Medium enters and leaves a ten-layer culture flask through this part, which joins a screw-capped neck to a plate of slots. Datum: the plate's outer face, y = 0 at mid-stack, +y down when the flask lies flat.

- The clear polystyrene plate is 122 × 52 mm. A field on it, 119.3 × 47.8 mm and 0.4 mm high, is centred at y = −0.98; all slots lie inside it. The joint must be tight, without glue.
- Cap: 31.6 × 4.23 mm thread, two turns, ending 4.8 mm below the lip. Its foam liner seals on a 28 mm lip.
- Two ribs in the cap's mouth, which ends 17.8 mm below the lip, stand 31.9 mm apart and must click over the neck with 0.45 mm of interference each, 30° before the cap is tight. Between them the mouth is relieved over 2.5 mm of height, from 33.9 mm across at its end to 33.2 mm.
- Lip at most 49 mm above the plate.
- A 10 mm pipette passes through.
- With the flask flat, 5 mL of air stays in the neck, away from the slots.
- Bears 2 N m from the cap and 0.06 bar.
- 500,000 a year, gamma sterilised.

The air decides the inside. A wall closes the upper half of the neck's root and runs on toward the mouth as a shelf, 26 mm above the plate at its edge. Lying flat, the neck holds about 7 mL of air above it. Below the shelf 12.8 mm stays clear for the pipette, and a slanted ramp leads liquid down to the slots.

Injection moulding in clear polystyrene suits the weld and the volume. Two slides form the neck and thread. One core comes from the mouth and one from the skirt, and they meet at the shelf's edge, so the pocket needs no side action.

The skirt has a 1.5 mm wall. A weld rib 0.8 mm wide under mid-wall fits round the raised field; 0.4 mm of its height melts, and a 0.8 mm space takes the flash. The lip stands 43.8 mm above the plate, with a 0.5 mm lead-in to the bore. Two lugs, 32.8 mm across, give the click.

CAD program (CadQuery, mm):

```python
"""Manifold."""

from math import radians, tan
import cadquery as cq

LAYERS = 10
DRAFT = 1
FILM, CHAMBER, PLATE, GAP = 0.076, 3, 1.3, 0.5  # one layer from its floor upward
OUTER_PLATE = 2  # of the stack's two outermost plates, which have pressure on one side only
PITCH = FILM + CHAMBER + PLATE + GAP
FOOT = 0.5
DEPTH = FOOT + GAP + LAYERS * PITCH - PLATE + 2 * OUTER_PLATE
MELT, TRAP = 0.4, 0.8  # the ribs are drawn whole, as the pieces meet
SKIRT_RIB = 0.8
FLANGE_W = 122
EDGE_R = 0.6
WALL, SKIRT_D, SKIRT_H = 1.5, 50.5, 4
SKIRT_Y = (SKIRT_D - DEPTH) / 2
EAVES_W, EAVES_D, RIDGE_W, RIDGE_D, RIDGE_H = 116, 45, 18, 14.5, 12.5
NECK_Y, NECK_D, NECK_BLEND = -7, 29.2, 0.8
RAMP_D, RAMP_ANGLE, RAMP_Z = 24, 34, 23.5  # a slanted tube whose axis meets the neck's at that height
NECK_H, LIP_D, LIP_R, LEAD_IN = 43.8, 28, 0.3, 0.5
BORE_D, BORE_TAPER = 24.6, 0.01  # the bore is narrowest at the dam's edge
DAM_Y, DAM_LEAN, DAM_EDGE, DAM_H = -7.5, 0.4, 0.8, 26  # shelf of the bubble trap
THREAD_D, THREAD_PITCH, TURNS, THREAD_Z, FLANK = 31.6, 4.23, 2, 30.5, 0.9
THREAD_TOP = THREAD_Z + TURNS * THREAD_PITCH
CAP_H = 24
RECESS_DEPTH = 2.3
CAP_WALL = 2
CAP_MOUTH = 31.9
LINER_T = 3
SQUEEZE = 1.1
DETENT = 0.45
LUG_W = 2.4
LUG_H = 1.6
RECESS_Z = CAP_H - RECESS_DEPTH
SEAT_Z = RECESS_Z - CAP_WALL
LINER_Z = SEAT_Z - LINER_T
CAP_Z = NECK_H - SQUEEZE - LINER_Z
LEAN = tan(radians(DRAFT))


def skirt_plan(inset):
    plan = cq.Sketch().rect(FLANGE_W - 2 * inset, SKIRT_D - 2 * inset).vertices().fillet(EDGE_R)
    return cq.Workplane("XY", origin=(0, SKIRT_Y, TRAP)).placeSketch(plan)


def neck_cone(bottom_r, top_r, height, z):
    """A cone on the neck's axis, standing at height z."""
    return cq.Workplane(obj=cq.Solid.makeCone(bottom_r, top_r, height, cq.Vector(0, NECK_Y, z), cq.Vector(0, 0, 1)))


def shoulder(inset):
    """Skirt, faceted roof and ramp of the manifold: the outside, or with inset the room under it."""
    eaves = SKIRT_H - inset
    ramp = (
        cq.Workplane("XY", origin=(0, NECK_Y, RAMP_Z))
        .transformed(rotate=(RAMP_ANGLE, 0, 0))
        .cylinder(2 * NECK_H, RAMP_D / 2 - inset)
        .intersect(
            cq.Workplane("XY", origin=(0, NECK_Y, eaves))
            .box(FLANGE_W, NECK_H, THREAD_Z - eaves, centered=(True, False, False))
        )
    )
    roof = (
        cq.Workplane("XY", origin=(0, SKIRT_Y, eaves))
        .rect(EAVES_W, EAVES_D - inset / 2)
        .workplane(offset=RIDGE_H - inset - eaves)
        .center(0, NECK_Y - SKIRT_Y)
        .rect(RIDGE_W, RIDGE_D - inset / 2)
        .loft(ruled=True)
    )
    return skirt_plan(inset).extrude(eaves - TRAP, taper=DRAFT).union(roof).union(ramp)


def passage():
    """The way past the dam, from the shoulder up to the dam's edge."""
    return (
        cq.Workplane("YZ")
        .polyline([(DAM_Y - DAM_LEAN, 0), (NECK_D, 0), (NECK_D, DAM_H), (DAM_Y, DAM_H)])
        .close()
        .extrude(NECK_D, both=True)
        .intersect(neck_cone(BORE_D / 2 + BORE_TAPER * DAM_H, BORE_D / 2, DAM_H, 0))
    )


def mouth():
    """The neck's bore down to the dam's edge, and the bubble pocket behind the dam."""
    floor = SKIRT_H + WALL
    lip = BORE_D / 2 + BORE_TAPER * (NECK_H - DAM_H)
    return (
        cq.Workplane("YZ")
        .polyline([(-NECK_D, floor), (DAM_Y - DAM_LEAN - WALL, floor), (DAM_Y - DAM_EDGE, DAM_H), (NECK_D, DAM_H),
                   (NECK_D, NECK_H), (-NECK_D, NECK_H)])
        .close()
        .extrude(NECK_D, both=True)
        .intersect(neck_cone(BORE_D / 2 - BORE_TAPER * (DAM_H - floor), lip, NECK_H - floor, floor))
        .union(neck_cone(lip - LEAD_IN, lip + LEAD_IN, 2 * LEAD_IN, NECK_H - 2 * LEAD_IN))
    )


neck, thread, lip = NECK_D / 2, THREAD_D / 2, LIP_D / 2
dam = neck_cone(BORE_D / 2 + WALL - LEAN * DAM_H, BORE_D / 2 + WALL, DAM_H - SKIRT_H, SKIRT_H).intersect(
    cq.Workplane("XY", origin=(0, NECK_Y - NECK_D, 0)).box(2 * NECK_D, NECK_D, NECK_H, centered=(True, False, False))
)
spout = (
    cq.Workplane("XZ", origin=(0, NECK_Y, 0))
    .moveTo(0, SKIRT_H)
    .lineTo(neck, SKIRT_H)
    .lineTo(neck, THREAD_Z - FLANK)
    .lineTo(thread, THREAD_Z)
    .lineTo(thread, THREAD_TOP)
    .lineTo(lip, THREAD_TOP + FLANK)
    .lineTo(lip, NECK_H - LIP_R)
    .tangentArcPoint((lip - LIP_R, NECK_H), relative=False)
    .lineTo(0, NECK_H)
    .close()
    .revolve(360, (0, 0, 0), (0, 1, 0))
)
manifold = (
    shoulder(0)
    .union(spout)
    .edges("%BSPLINE")
    .filter(lambda e: abs(e.Center().x) < NECK_D and e.Center().z > SKIRT_H + 0.1)
    .fillet(NECK_BLEND)
)
# Two detent lugs
lugs = (
    cq.Workplane("XY", origin=(0, NECK_Y, CAP_Z))
    .slot2D(CAP_MOUTH + 2 * DETENT, LUG_W, 90)
    .extrude(LUG_H)
)
manifold = manifold.union(lugs).cut(shoulder(WALL)).union(dam).cut(passage()).cut(mouth())
# Weld rib under the middle of the skirt's wall
rib = (
    skirt_plan((WALL - SKIRT_RIB) / 2)
    .extrude(-TRAP - MELT)
    .cut(skirt_plan((WALL + SKIRT_RIB) / 2).extrude(-TRAP - MELT))
)

result = manifold.union(rib)
```
